The top of a roll hoop has to be tied to the arch behind it, so that the hoop cannot lean fore or aft when the shoulder straps pull with about 1.5 kN. The hoop's top bar is a 30 mm tube with its middle at z 1425 and its rear side at x 1624; the arch is 2 mm sheet leaning forward by 26 degrees, and at that height its front face is 59 mm behind the hoop. Both are weldable aluminium, and 20 links are needed a year.

This is a short strut, so strength hardly counts: 1,500 N on the 224 mm² of a 40 × 20 × 2 tube is 7 MPa. What counts is how it meets the thin sheet of the arch. A small round bar would put the whole load on one spot. The flat tube spreads the push over a weld line 40 mm wide.

It is 6061, like most weldable tube of this size, and sawn to 59 mm on its centre line. The front end is coped to a radius of 15 mm, to sit close on the round hoop. A square end would touch the hoop only along its middle, and its top and bottom walls would stand up to 3.8 mm off, too wide a gap to weld on a 2 mm wall. So these walls reach 3.8 mm further forward than the centre line. The rear end is cut at 26 degrees to lie flat on the leaning arch, so the welder has no gap to fill. A 4 mm hole in the underside vents the closed tube during welding.

The model, in build123d:

```python
"""Roof link. x runs aft from the middle of its front end, which lies at x 1624, z 1425 in the brief; z is up."""

import math
from build123d import *

LEFT, RIGHT = SIDES = (-1, 1)
WAIST_Z = 760
SILL_Z = 570
FRONT_AXIS, REAR_AXIS = AXES = ((925, 555), (1745, 515))
SWEEP = 45  # of each arm from its shaft
KNUCKLE = 100
KNUCKLE_WALLS = (5, 4)
KNUCKLE_L = (170, 260)
END_T = 8
BEARING_B = 13.5
BEARING_FLOAT = 0.5  # of each outer ring, either way
HOUSING_Y = 205
HOUSING_T = 20
HOUSING_RISE = 70
HOUSING_BOLTS = 160
SHAFT_D = 88.9
SHAFT_WALL = 6
SHAFT_BOLTS = (135, 172)
CRUSH_D, CRUSH_WALL, CRUSH_L = 16, 3, 75.7  # sleeves that the shaft bolts are tightened on
PLAY = 0.2
GEAR_D, GEAR_SOCKET_D, GEAR_SOCKET_WALL, GEAR_PLAY = 35, 45, 6, 0.25
SKID_X = 548
SKID_Y = 193
SKID_WALL = 3
SKID_BOLT_Z = 412
SKID_SOCKET_Z = 320
SKID_SOCKET_L = 115
SKID_BEAM_BEVEL = 10  # its front corners clear the belly pans
LEG_X = 1629
LEG_TIP = 56
LEG_BOLTS, GEAR_PIPE_D, GEAR_PIPE_WALL, GEAR_PIPE_L = (35, 65, 95), 50, 10, 560
SHOE_BOLTS = (13, 42)  # along the tip of each leg
KEEL_Y, KEEL_W, KEEL_H, KEEL_TOP = 215, 40, 60, 385
TUBE_WALL, KEEL_WALL, TAIL_WALL, BOOM_WALL = 2, 3, 4, 6
BEAM = 40
BUSH_D = 20
VENT = 4
SHEET = 2
FRONT_X = 620
BULKHEAD_X = 1592
TAIL_X = 1940
REAR_FORMER_AT = (2092, 586)
REAR_FORMER_LEAN = 26
FRONT_PAD_L, STRUT_ANGLE, REAR_PAD_L = 236, 45, 260
BOOM_END_X = 2153
BOOM_BEVEL = 30
REAR_BEAM_W = 100
BOOM_HOLE_D, BOOM_HOLES_X = 36, (1980, 2028, 2076)
HOOP_D = 30
HOOP_Y = 205
HOOP_TOP = 1425
HOOP_POST = (25, 50)
SPINE_END = 510
RAIL, STAY_FOOT_X, STAY_ANGLE = 25, 1900, 45
SILL_X = 1030
GUARD_POST_L = 150
HINGE_AT = (705, 1265)
HINGE_SLOPE = 13
HINGE_SPAN = 480
RIB_T = 8
TOP_RAIL_D = 20
SPINE_W, SPINE_H, SPINE_DROP = 40, 20, 36
WAIST_RAIL_X = 800
DOOR_FRAME_X = (1010, 1530)
DOOR_POST_TOP = 980
SEAL_GAP = 7
LATCH_X = 1363
LATCH_D = 16
LATCH_Z = SILL_Z + SEAL_GAP + RAIL / 2
PULL_X = 1070
DOOR_SWITCH_X = 1480
SWITCH_D = 12
STRAP_Y = 75
STRAP_Z = 1140
RIVET_NUT = (9, 14, 7.2)
AFT, ACROSS, UP = Vector(1, 0, 0), Vector(0, 1, 0), Vector(0, 0, 1)


def sin(angle):
    return math.sin(math.radians(angle))


def cos(angle):
    return math.cos(math.radians(angle))


def tan(angle):
    return math.tan(math.radians(angle))


def drill(holes):
    """Takes holes (mouth, direction, diameter, depth) out of the piece being built."""
    for mouth, way, d, depth in holes:
        add(Solid.make_cylinder(d / 2, depth, Plane(origin=mouth, z_dir=way)), mode=Mode.SUBTRACT)


def sawn(section, length, bevels=(0, 0), holes=()):
    """A tube along x: (width, height, wall) or (diameter, wall), its ends bevelled about y."""
    *outside, wall = section
    with BuildPart() as tube:
        with BuildSketch(Plane.YZ.offset(-outside[-1])):
            if len(outside) == 1:
                Circle(outside[0] / 2)
                Circle(outside[0] / 2 - wall, mode=Mode.SUBTRACT)
            else:
                Rectangle(*outside)
                Rectangle(outside[0] - 2 * wall, outside[1] - 2 * wall, mode=Mode.SUBTRACT)
        extrude(amount=length + 2 * outside[-1])
        for x, bevel, keep in zip((0, length), bevels, (Keep.TOP, Keep.BOTTOM)):
            split(bisect_by=Plane(origin=(x, 0, 0), z_dir=(1, 0, -tan(bevel))), keep=keep)
        drill(holes)
    return tube.part


KEEL_X = SKID_X + KEEL_H / 2
TRAY_HALF = KEEL_Y - KEEL_W / 2
SKID_BEAM_L = 2 * KEEL_Y + KEEL_W - KEEL_H * tan(SKID_BEAM_BEVEL)
BOOM_X, REAR_BEAM_L = TAIL_X - REAR_BEAM_W, TRAY_HALF - KEEL_H / 2
BAY_X = BULKHEAD_X + SHEET
FRONT_PAD_Z = FRONT_AXIS[1] - HOUSING_RISE - BEAM / 2
STRUT_RISE = FRONT_PAD_Z - KEEL_TOP
BEARING_Y = HOUSING_Y + HOUSING_T - BEARING_B - BEARING_FLOAT
RAIL_Z = (LATCH_Z, WAIST_Z)
POST_X = (DOOR_FRAME_X[0] + RAIL / 2, DOOR_FRAME_X[1] - RAIL / 2)
HINGE = Plane(origin=(HINGE_AT[0], 0, HINGE_AT[1]), x_dir=ACROSS, z_dir=(cos(HINGE_SLOPE), 0, sin(HINGE_SLOPE)))
SPINE_START = Vector(FRONT_X + SHEET, 0, HINGE_AT[1] + (FRONT_X + SHEET - HINGE_AT[0]) * tan(HINGE_SLOPE) - SPINE_DROP / cos(HINGE_SLOPE))
HOOP_FOOT, REAR_PAD_TOP = STRAP_Z + BEAM / 2, KEEL_TOP + KEEL_H
REAR_FORMER = Plane(origin=(REAR_FORMER_AT[0], 0, REAR_FORMER_AT[1]), x_dir=ACROSS, z_dir=(cos(REAR_FORMER_LEAN), 0, sin(REAR_FORMER_LEAN)))
STAY_WAY = Vector(cos(STAY_ANGLE), 0, sin(STAY_ANGLE))
STAY_L = (REAR_FORMER.origin - Vector(STAY_FOOT_X, 0, KEEL_TOP)).dot(REAR_FORMER.z_dir) / STAY_WAY.dot(REAR_FORMER.z_dir)
SQUARE = (0, 0)


def rear_former_x(z):
    return REAR_FORMER_AT[0] - (z - REAR_FORMER_AT[1]) * tan(REAR_FORMER_LEAN)


def through(places, d, size, way=UP):
    """Holes right through a tube of this size, at places along it."""
    return [(Vector(x, 0, 0) + way * (size / 2), -way, d, size) for x in places]


def vent(x, size):
    """Lets the welding heat out of a closed tube."""
    return [(Vector(x, 0, -size / 2), UP, VENT, size / 4)]


def about(middle, *offsets):
    return [middle + side * offset for side in SIDES for offset in offsets]


TUBES = {
    "Keel": ((KEEL_W, KEEL_H, KEEL_WALL), TAIL_X - KEEL_X, SQUARE, []),
    "Skid beam": ((KEEL_H, KEEL_H, KEEL_WALL), SKID_BEAM_L, (-SKID_BEAM_BEVEL, SKID_BEAM_BEVEL),
                  through(about(SKID_BEAM_L / 2, SKID_Y), GEAR_SOCKET_D + GEAR_PLAY, KEEL_H, ACROSS)),
    "Skid socket": ((GEAR_SOCKET_D, GEAR_SOCKET_WALL), SKID_SOCKET_L, SQUARE, through([SKID_BOLT_Z - SKID_SOCKET_Z], 8 + PLAY, GEAR_SOCKET_D)),
    "Rear beam": ((REAR_BEAM_W, KEEL_H, KEEL_WALL), REAR_BEAM_L, SQUARE, vent(REAR_BEAM_L / 2, KEEL_H)),
    "Tail boom": ((KEEL_H, KEEL_H, BOOM_WALL), BOOM_END_X - BOOM_X, (0, BOOM_BEVEL),
                  through([x - BOOM_X for x in BOOM_HOLES_X], BOOM_HOLE_D, KEEL_H, ACROSS)),
    "Front pad": ((BEAM, BEAM, KEEL_WALL), FRONT_PAD_L, (-STRUT_ANGLE / 2, STRUT_ANGLE / 2),
                  through(about(FRONT_PAD_L / 2, HOUSING_BOLTS / 2), BUSH_D + 0.25, BEAM) + vent(FRONT_PAD_L / 2, BEAM)),
    "Pad strut": ((BEAM, BEAM, KEEL_WALL), STRUT_RISE / sin(STRUT_ANGLE), (STRUT_ANGLE - 90, STRUT_ANGLE / 2), []),
    "Rear pad": ((KEEL_W, KEEL_H, TAIL_WALL), REAR_PAD_L, SQUARE, through(about(REAR_AXIS[0] - BAY_X, HOUSING_BOLTS / 2), BUSH_D + 0.25, KEEL_H)
                 + through([LEG_X - BAY_X], GEAR_PIPE_D + 0.25, KEEL_W, ACROSS)),
    "Gear pipe": ((GEAR_PIPE_D, GEAR_PIPE_WALL), GEAR_PIPE_L, SQUARE, through(about(GEAR_PIPE_L / 2, *LEG_BOLTS), 8 + PLAY, GEAR_PIPE_D)),
    "Sill": ((RAIL, RAIL, TUBE_WALL), BULKHEAD_X - SILL_X, SQUARE, through([DOOR_SWITCH_X - SILL_X], SWITCH_D + PLAY, RAIL)),
    "Guard post": ((RAIL, RAIL, TUBE_WALL), GUARD_POST_L, SQUARE, []),
    "Hoop post": ((*HOOP_POST, KEEL_WALL), HOOP_FOOT - BEAM - REAR_PAD_TOP, SQUARE, []),
    "Harness bar": ((BEAM, BEAM, KEEL_WALL), 2 * HOOP_Y + HOOP_D, SQUARE, through(about(HOOP_Y + HOOP_D / 2, STRAP_Y), BUSH_D + 0.25, BEAM, ACROSS)),
    "Spine": ((SPINE_W, SPINE_H, TUBE_WALL), SPINE_END - HINGE.to_local_coords(SPINE_START).Z, (HINGE_SLOPE, 0), vent(BEAM, SPINE_H)),
    # Drawn from the middle of the hoop's tube, which copes its front end
    "Roof link": ((SPINE_W, SPINE_H, TUBE_WALL), rear_former_x(HOOP_TOP) - BAY_X - HOOP_D / 2, (0, -REAR_FORMER_LEAN),
                  through([0], HOOP_D, SPINE_W, ACROSS) + vent((HOOP_D + BEAM) / 2, SPINE_H)),
    "Stay": ((RAIL, RAIL, TUBE_WALL), STAY_L, (STAY_ANGLE - 90, STAY_ANGLE - REAR_FORMER_LEAN), vent(STAY_L / 2, RAIL)),
    "Front knuckle": ((KNUCKLE, KNUCKLE_WALLS[0]), KNUCKLE_L[0], (SWEEP, 0), []),
    "Rear knuckle": ((KNUCKLE, KNUCKLE, KNUCKLE_WALLS[1]), KNUCKLE_L[1] - END_T, (SWEEP, 0), []),
    "Cross tube": ((SHAFT_D, SHAFT_WALL), 2 * BEARING_Y, SQUARE, through(about(BEARING_Y, *SHAFT_BOLTS), 10 + PLAY, SHAFT_D, ACROSS)),
    "Crush sleeve": ((CRUSH_D, CRUSH_WALL), CRUSH_L, SQUARE, [(AFT * 0, AFT, 10 + PLAY, CRUSH_L)]),
    "Top rail": ((TOP_RAIL_D, TUBE_WALL), HINGE_SPAN - RIB_T, SQUARE, vent(BEAM, TOP_RAIL_D)),
    "Waist rail": ((RAIL, RAIL, TUBE_WALL), DOOR_FRAME_X[1] - RAIL - WAIST_RAIL_X, SQUARE,
                   [(Vector(PULL_X - WAIST_RAIL_X, 0, RAIL / 2), -UP, RIVET_NUT[0], RAIL / 2)]),
    "Bottom rail": ((RAIL, RAIL, TUBE_WALL), POST_X[1] - POST_X[0], SQUARE, through([LATCH_X - DOOR_FRAME_X[0]], LATCH_D + 0.25, RAIL, ACROSS)),
    "Front post": ((RAIL, RAIL, TUBE_WALL), RAIL_Z[1] - RAIL_Z[0] - RAIL, SQUARE, vent(BEAM, RAIL)),
    "Rear post": ((RAIL, RAIL, TUBE_WALL), DOOR_POST_TOP - LATCH_Z + RAIL / 2, SQUARE, []),
    "Wheel shoe": ((GEAR_D, SKID_WALL), LEG_TIP, SQUARE, through(SHOE_BOLTS, 8 + PLAY, GEAR_D)),
}

result = Location((-HOOP_D / 2, 0, 0)) * sawn(*TUBES['Roof link'])
```
